This part closes the back of a pneumatic gripper, houses its smaller piston and carries the gripper on a robot. We need 300 a year. Datum: centre of the front joint face, z rearward.

- In front: a section 75 mm across with a spigot 32.92 mm in diameter and 6 mm long, sealed by an O-ring. A 4 mm dowel at (−30, −10) stands out 10 mm.
- Piston: 10 mm thick over its 22 mm stop faces, which stand 1.5 mm proud of the 31.6 mm rim on each side and let the air in; stroke 4.3 mm starting at the spigot's end. Its O-ring is centred 5.5 mm behind its front face and is already fitted when this part is pushed over it.
- Four M5 cap screws at (±22, ±22) pass through from behind. Their heads must lie below the rear face.
- Behind: a flat adapter with a 14 mm centring bore, four M6 screws on a 62 mm circle, on the x and y axes, and a 4 mm dowel at (0, −22).
- Two M5 air fittings on the +y side, one for each end of the stroke.

Air is unoiled, up to 7 bar.

The bore must be 6 + 10 + 4.3 = 20.3 mm deep, and the piston stops on its floor. I turn the part from 6061 bar. The 32 mm bore is fine-bored, honed, hard anodised and polished, because a rubber seal runs on it in dry air.

The first 8.4 mm is opened to 33 mm. This entry takes the spigot and contains the front duct, and a 20° lead-in brings the seal into the bore without dragging it over a hole. The rear duct sits 1.2 mm from the floor, behind the seal's travel.

With the section 26 mm long, the end wall is 5.7 mm. At 7 bar it sees about 0.75 × 0.7 × 16²/5.7² = 4 MPa. The M6 threads are 10 mm deep and lie well outside the bore.

Counterbores 5.5 mm deep sink the M5 heads. The boss is 13.96 mm across and 3 mm high. Two flats, 21 mm wide, give the fittings a square seat and room for a spanner.

CAD program (OpenSCAD, mm):

```openscad
// Rear section.

$fn = 96;

BODY_D = 75;
REAR_L = 26;
BOSS_D = 14;
BOSS_H = 3;
EDGE = 0.3;  // broken edges
LEAD = 0.5;  // lead-in chamfers
TRAVEL = 4.5;  // of each jaw
PIVOT_Z = 23;
PIN_PLAY = 0.04;
IN_ARM = 16;
TIP_Z = 5;  // where the levers bear in the jaws
TIP_PLAY = 0.1;
OUT_ARM = PIVOT_Z - TIP_Z;
RATIO = OUT_ARM / IN_ARM;
LOST = (TIP_PLAY + PIN_PLAY) * (1 + RATIO);  // what the play at heel, pin and toe costs a jaw
STROKE = ceil(20 * (TRAVEL + LOST) / RATIO) / 20;  // 4.3
BORE = 32;
ENTRY_D = 33;  // the bore's wider entry takes the spigot, and lets the piston seal pass the front duct untouched
PILOT = 0.04;
SPIGOT_L = 6;
PISTON_L = 10;
CHAMBER = SPIGOT_L + PISTON_L + STROKE;  // depth of the bore
SEAL_LEAD = [0.5, 1.4];  // 20 degree lead-in, across and along
PORT_THREAD = 5;
PORT_DEPTH = 5.5;
PORT_FACE = 36;
PORT_ANGLE = 20;
DUCT_D = 2;
DUCT_Z = 1.2;  // from each end of the chamber
PORTS = [[90 - PORT_ANGLE, SPIGOT_L + DUCT_Z], [90 + PORT_ANGLE, CHAMBER - DUCT_Z]];
ENTRY_L = SPIGOT_L + 2 * DUCT_Z;
PITCH = [[4, 0.7], [5, 0.8], [6, 1]];
CLEARANCE = 5.5;
BODY_SQUARE = 44;
BODY_SINK_D = 9.5;
BODY_SINK = 5.5;
DOWEL_SLIP = 4.02;
DOWEL_OUT = 10;  // how far the front section's dowel stands out
SLIP_DEPTH = DOWEL_OUT + 1;
MIDDLE_DOWEL = [-30, -10];
MOUNT_THREAD = 6;
MOUNT_PCD = 62;
MOUNT_DEPTH = 10;
MOUNT_DOWEL = [0, -22];
MOUNT_DOWEL_DEPTH = 6;
POINT = 140;  // the drills' point angle
eps = 0.01;

// How deep the tap drill goes for a blind thread.
function drilled(thread, depth) = depth + 3 * lookup(thread, PITCH);

// A drilled hole from z = 0 down, with its countersink and the drill's point.
module blind_hole(d, depth, mouth = EDGE) {
    tip = d / 2 / tan(POINT / 2);
    rotate_extrude()
        polygon([
            [0, eps], [d / 2 + mouth, eps], [d / 2 + mouth, 0], [d / 2, -mouth],
            [d / 2, -depth], [0, -depth - tip]
        ]);
}

// A blind thread from z = 0 down.
module tapped_hole(thread, depth, mouth = EDGE) {
    r = thread / 2;
    core = (thread - lookup(thread, PITCH)) / 2;
    end = drilled(thread, depth);
    rotate_extrude()
        polygon([
            [0, eps], [r + mouth, eps], [r + mouth, 0], [r, -mouth],
            [r, -depth], [core, -depth], [core, -end], [0, -end - core / tan(POINT / 2)]
        ]);
}

// A clearance hole through the section, with the screw head's sink from z = 0 down.
module body_screw_hole() {
    translate([0, 0, -REAR_L - eps])
        cylinder(d = CLEARANCE, h = REAR_L + 2 * eps);
    translate([0, 0, -BODY_SINK])
        cylinder(d = BODY_SINK_D, h = BODY_SINK + eps);
}

// The flat along the whole section, M5 thread and duct, from z = 0 on the flat down into the bore.
module air_port() {
    duct_l = PORT_FACE - BORE / 2 + DUCT_D / 2;
    translate([-BODY_D / 2, -BODY_D / 2, 0])
        cube([BODY_D, BODY_D, BODY_D / 2 - PORT_FACE + 1]);
    tapped_hole(PORT_THREAD, PORT_DEPTH);
    translate([0, 0, -duct_l])
        cylinder(d = DUCT_D, h = duct_l + eps);
}

module body() {
    boss_r = (BOSS_D - PILOT) / 2;
    rotate_extrude($fn = 192)
        polygon([
            // outside
            [BODY_D / 2 - EDGE, 0], [BODY_D / 2, EDGE],
            [BODY_D / 2, REAR_L - LEAD], [BODY_D / 2 - LEAD, REAR_L],
            [boss_r, REAR_L],
            [boss_r, REAR_L + BOSS_H - LEAD], [boss_r - LEAD, REAR_L + BOSS_H],
            [0, REAR_L + BOSS_H],
            // bore
            [0, CHAMBER], [BORE / 2, CHAMBER],
            [BORE / 2, ENTRY_L + SEAL_LEAD[1]], [ENTRY_D / 2, ENTRY_L],
            [ENTRY_D / 2, SEAL_LEAD[1]], [ENTRY_D / 2 + SEAL_LEAD[0], 0]
        ]);
}

difference() {
    body();

    for (x = [-1, 1], y = [-1, 1])
        translate([x * BODY_SQUARE / 2, y * BODY_SQUARE / 2, REAR_L])
            body_screw_hole();

    for (angle = [0:90:270])
        rotate([0, 0, angle])
            translate([MOUNT_PCD / 2, 0, REAR_L])
                tapped_hole(MOUNT_THREAD, MOUNT_DEPTH);

    translate(MIDDLE_DOWEL)
        rotate([180, 0, 0])
            blind_hole(DOWEL_SLIP, SLIP_DEPTH);

    translate([MOUNT_DOWEL[0], MOUNT_DOWEL[1], REAR_L])
        blind_hole(DOWEL_SLIP, MOUNT_DOWEL_DEPTH);

    for (port = PORTS)
        rotate([0, 0, port[0]])
            translate([PORT_FACE, 0, port[1]])
                rotate([0, 90, 0])
                    air_port();
}
```
